Each eye of a pet robot glows through its dark polycarbonate visor, and this piece is the part that lights up.
- Seen from the front it reads as a ring 30 to 35 mm across, broken into two arcs by a dark bar.
- The visor is a spherical wall between radii 56 and 58 mm about the ball's centre. It is moulded round this piece, which must be flush on both faces.
- Behind it, 24 LEDs sit on a circle of 14 mm radius. Their board's face is 48.5 mm from the ball's centre. Single LEDs should not show as dots.
- Between the LEDs and this piece stands an opaque mask 1.4 mm thick, welded to the visor's inner face. It is open only behind the two arcs.
- A paw or finger must not push it out or in.
- It is handled by hand into the visor's mould.
- 120,000 a year.

Even light calls for a diffusing material, and a visor moulded round the piece calls for one that bonds to it. Opal polycarbonate does both, and the piece is injection moulded.

The arcs run from 12.3 to 16.4 mm radius, so the LEDs' circle at 14 falls near the middle of their width. The gap between them is 3.6 mm, and the corners are rounded to 0.65.

Two loose arcs would have to be placed separately in the visor's mould. A web 1 mm thick joins them into one insert. It fills only the inner half of the wall, so the visor flows over it. That 1 mm of dark visor would not hide a lit web, but the mask keeps the LEDs' direct light off the web in the gap, so the gap is darker than the arcs. Some light still creeps into it sideways, from the arcs through the opal web. The first visors must be lit in a dark room to see whether the gap reads as a dark bar. The web is 0.5 mm wider than the arcs on both edges. That lap lies behind the visor's material and stops the eye from being pulled outwards; the bond resists a push inwards. Both faces follow the wall's own spheres, 58 and 56 mm.

The part in build123d (millimetres):

```python
"""Eye. The visor is moulded round it, flush on both faces."""

from functools import cache
from build123d import *

BALL_R, BALL_Z, WALL = 58, 52.5, 2
ROOM_R = BALL_R - WALL
EYE_OUT, EYE_IN, EYE_GAP, EYE_CORNER = 16.4, 12.3, 3.6, 0.65
EYE_WEB = 1
EYE_LAP = 0.5
CENTRE = Vector(0, 0, BALL_Z)


def ball(r, at=Pos(CENTRE)):
    return at * Solid.make_sphere(r)


def bore(x, y, z0, z1, d):
    return Solid.make_cylinder(d / 2, abs(z1 - z0), Plane((x, y, min(z0, z1))))


def eye_arcs():
    """The split ring, as a prism through the visor's wall."""
    with BuildPart() as p:
        with BuildSketch(Plane.XY.offset(50)) as arcs:
            Circle(EYE_OUT)
            Circle(EYE_IN, mode=Mode.SUBTRACT)
            Rectangle(40, EYE_GAP, mode=Mode.SUBTRACT)
            fillet(arcs.vertices(), EYE_CORNER)
        extrude(amount=BALL_R + 1 - 50)
    return p.part


@cache
def eye_body():
    """The two arcs and the web behind them."""
    web = bore(0, 0, 50, BALL_R, 2 * (EYE_OUT + EYE_LAP)) - bore(0, 0, 50, BALL_R, 2 * (EYE_IN - EYE_LAP))
    return eye_arcs() + (web & ball(ROOM_R + EYE_WEB, Rot(0, 90, 0)))


with BuildPart() as p:
    add(eye_body())
    add(ball(BALL_R, Rot(0, 90, 0)), mode=Mode.INTERSECT)
    add(ball(ROOM_R, Rot(0, 90, 0)), mode=Mode.SUBTRACT)

result = p.part
```
